Cables from a control cabinet run in a duct under the floor to a robot. Beside the robot they rise through a low tray, and this part is the tray's deck.
- It fits inside a rim of steel tube whose opening is 440 x 560 mm with corners of radius 87.5, and is welded to it. Its top lies 50 mm above the floor.
- A riser tube, 42.4 mm outside with a 2 mm wall, is welded upright on it. With the opening's middle as datum, the riser stands on the long centre line, 230 mm out.
- One cable of 26 mm and two of 8 mm pass down through riser and deck.
- A rubber bush with a barrel of 38.8 mm, 5 mm long, is pressed in from below to guard them.
- It carries only the riser and the cables; nobody stands on it.
- Dusty floor, painted; 200 a year.

This is a flat deck with light loads, so one laser-cut blank of S235 does the job with no bends. The outline is 438 x 558 mm with corners of 86.5, 1 mm smaller all round than the rim's opening, and is welded along the joint. A blank of the opening's own size has no clearance, so it won't drop into a bent rim that comes out slightly tight. The weld bridges the gap of 1 mm.

The cable hole is 38.4 mm, the same as the riser's bore, so there is no ledge to chafe the cables. It also squeezes the 38.8 mm bush by 0.4 mm. I make the sheet 5 mm thick because the bush's barrel is 5 mm long and then grips over its full length.

Three more round openings of 150, 110 and 90 mm are cut in the same pass. They keep clear of the riser and of each other. Everything is cut in one clamping, so the riser's hole is true to the outline, and the pan is painted together with the rim after welding.

CAD program (build123d, mm):

```python
"""Tray pan."""

import math
from build123d import *

def corners(x, y):
    return [(x, y), (-x, y), (-x, -y), (x, -y)]


TRAY_SIZE = (490, 610)
TRAY_R = 100
TRAY_T = 5
TRAY_GAP = 1  # all round, so that the pan drops into a bent rim; the weld bridges it
RIM_W = 25
TRAY_POST_AT, TRAY_POST = (0, 230), (42.4, 2, 200)  # tube: diameter, wall, length
TRAY_HOLES = [(-110, -90, 150), (90, -130, 110), (110, 90, 90)]
UP = Vector(0, 0, 1)


def outline(points):
    """A face through corners (x, y, radius)."""
    spots, ends = [Vector(p[0], p[1]) for p in points], []
    for k, here in enumerate(spots):
        radius = points[k][2] if len(points[k]) > 2 else 0
        back, on = (spots[k - 1] - here).normalized(), (spots[(k + 1) % len(spots)] - here).normalized()
        half = math.radians(back.get_angle(on)) / 2
        run = radius / math.tan(half)
        ends.append((here + back * run, here + (back + on).normalized() * (radius / math.sin(half) - radius), here + on * run))
    edges = []
    for k, (a, middle, b) in enumerate(ends):
        edges += [Edge.make_three_point_arc(a, middle, b)] if (a - b).length > 1e-6 else []
        edges += [Edge.make_line(b, c)] if (b - (c := ends[(k + 1) % len(ends)][0])).length > 1e-6 else []
    face = Face(Wire(edges))
    return face if face.normal_at().Z > 0 else -face


def oblong(width, height, radius=0, at=(0, 0)):
    return outline([(at[0] + x, at[1] + y, radius) for x, y in corners(width / 2, height / 2)])


def disc(radius, at=(0, 0)):
    return Face(Wire.make_circle(radius, Plane((*at, 0))))


RIM_A, RIM_B = (size / 2 - RIM_W / 2 for size in TRAY_SIZE)


def pierced(face, *holes):
    """A flat less holes, each (points, diameter) or a face."""
    cuts = [cut for hole in holes for cut in ([disc(hole[1] / 2, at) for at in hole[0]] if isinstance(hole, tuple) else [hole])]
    return face.cut(*cuts).face() if cuts else face


def plate(flat, thickness, *drilling):
    with BuildPart() as piece:
        extrude(flat, thickness, dir=UP)
        for holes in drilling:
            add(holes, mode=Mode.SUBTRACT)
    return piece.part


def tray_pan_flat():
    return pierced(oblong(2 * (RIM_A - TRAY_GAP) - RIM_W, 2 * (RIM_B - TRAY_GAP) - RIM_W, TRAY_R - RIM_W / 2 - TRAY_GAP), ([TRAY_POST_AT], TRAY_POST[0] - 2 * TRAY_POST[1]), *(([(x, y)], d) for x, y, d in TRAY_HOLES))


result = plate(tray_pan_flat(), TRAY_T)
```
